- Datum for all heights: the mounting flange of a servo motor, which this pinion joins to a robot's base gear.
- Motor shaft: 24 mm, ends at 30 mm, key 8 x 7 x 20 sunk 4 mm, M6 thread in its end, 18 mm deep. The motor's nose ends at 5 mm.
- Mating gear: module 2, 94 teeth, 20°, axis 120 mm away, face from 36 to 52 mm. The ratio is 3.6 to 1.
- The pinion enters with the motor, through a hole of 62 mm.
- Torque: 15 N m rated, 45 N m peak; up to 4,430 rpm, both ways, in grease.
- No grinding of tooth flanks is to be had.
- Yearly need: 3,000.

Ratio and centre distance give 26 teeth, 56 mm over the tips, which passes the 62 mm hole. The shaft ends before the mating gear begins, so the pinion is a cup: a 40 mm hub over the shaft, and the teeth beyond it, from 35 to 52 mm.

It is turned from 42CrMo4 bar sold at 30 HRC, and hobbed last, so that no quench moves the teeth. The hub is thinner than the 47 mm root circle, which lets the hob run out freely. At peak a tooth carries 45 / 0.026 = 1,730 N, or about 160 MPa at its root.

The key presses on the hub with 3,750 / (3 × 12) = 104 MPa. A 32 mm relief at the bore's end gives keyway and grinding wheel their run-out. One M6 screw through the 14 mm floor draws the cup against the shaft's end, with its head sunk inside the teeth.

The part in CadQuery (millimetres):

```python
"""J1 pinion."""

import math
import cadquery as cq

CLEAR = {3: 3.4, 4: 4.5, 5: 5.5, 6: 6.6, 8: 9, 10: 11, 12: 13.5, 16: 18}
SINK = {3: 6.5, 4: 8, 5: 10, 6: 11, 8: 14, 10: 17.5, 12: 20, 16: 34}
key_wide, key_high, key_long, key_sunk = 8, 7, 20, 4  # DIN 6885 A
shaft, reach, end_m = 24, 30, 6
module, teeth, low, high = 2, 26, 35, 52  # low and high: where the teeth lie along the piece
BACKLASH = 0.03  # modules by which each tooth is thin; a mesh has twice that
hub, seat = 40, 44
lead = 0.3


def polar(r, angle):
    return r * math.cos(math.radians(angle)), r * math.sin(math.radians(angle))


def tooth_outline(plane):
    """Involute teeth of 20 degrees; the first lies on +x."""
    pitch = module * teeth / 2
    base, root, tip = pitch * math.cos(math.radians(20)), pitch - 1.25 * module, pitch + 1.1 * module

    def involute(r):
        return math.tan(math.acos(min(base / r, 1))) - math.acos(min(base / r, 1))

    def half(r):
        return math.degrees(module * (math.pi / 2 - BACKLASH) / (2 * pitch) + involute(pitch) - involute(r))

    radii = [base + (tip - base) * t for t in (0, 0.15, 0.4, 0.7, 1)]
    step = 360 / teeth
    outline = plane.moveTo(*polar(root, -half(root)))
    for k in range(teeth):
        middle = k * step
        outline = (
            outline.lineTo(*polar(base, middle - half(base)))
            .spline([polar(r, middle - half(r)) for r in radii[1:]], includeCurrent=True)
            .lineTo(*polar(tip, middle + half(tip)))
            .spline([polar(r, middle + half(r)) for r in radii[-2::-1]], includeCurrent=True)
            .lineTo(*polar(root, middle + half(root)))
            .threePointArc(polar(root, middle + step / 2), polar(root, middle + step - half(root)))
        )
    return outline.close()


start = reach - key_long - 3
keyway_top = shaft / 2 + key_high - key_sunk + 0.3
relief = math.ceil(4 * math.hypot(keyway_top, key_wide / 2)) / 2  # keyway and grinding wheel run out in it

hub_r, tip_r = hub / 2, module * (teeth + 2) / 2
bore_r, clear_r, sink_r = shaft / 2, CLEAR[end_m] / 2, SINK[end_m] / 2

blank = (
    cq.Workplane("XZ")
    .polyline([
        (hub_r - lead, start),
        (hub_r, start + lead),
        (hub_r, low),
        (tip_r - lead, low),
        (tip_r, low + lead),
        (tip_r, high - lead),
        (tip_r - lead, high),
        (sink_r + lead, high),
        (sink_r, high - lead),
        (sink_r, seat),
        (clear_r + lead, seat),
        (clear_r, seat - lead),
        (clear_r, reach + lead),
        (clear_r + lead, reach),
        (bore_r, reach),
        (bore_r, start + lead),
        (bore_r + lead, start),
    ])
    .close()
    .revolve(360, (0, 0, 0), (0, 1, 0))
)

groove = cq.Workplane("XY", origin=(0, 0, reach - 3)).circle(relief / 2).extrude(3)

gaps = tooth_outline(cq.Workplane("XY", origin=(0, 0, low)).circle(tip_r + 2)).extrude(high - low)

keyway = cq.Workplane("XY").box(keyway_top, key_wide, reach - 2, centered=(False, True, False))

result = blank.cut(groove).cut(gaps).cut(keyway)
```
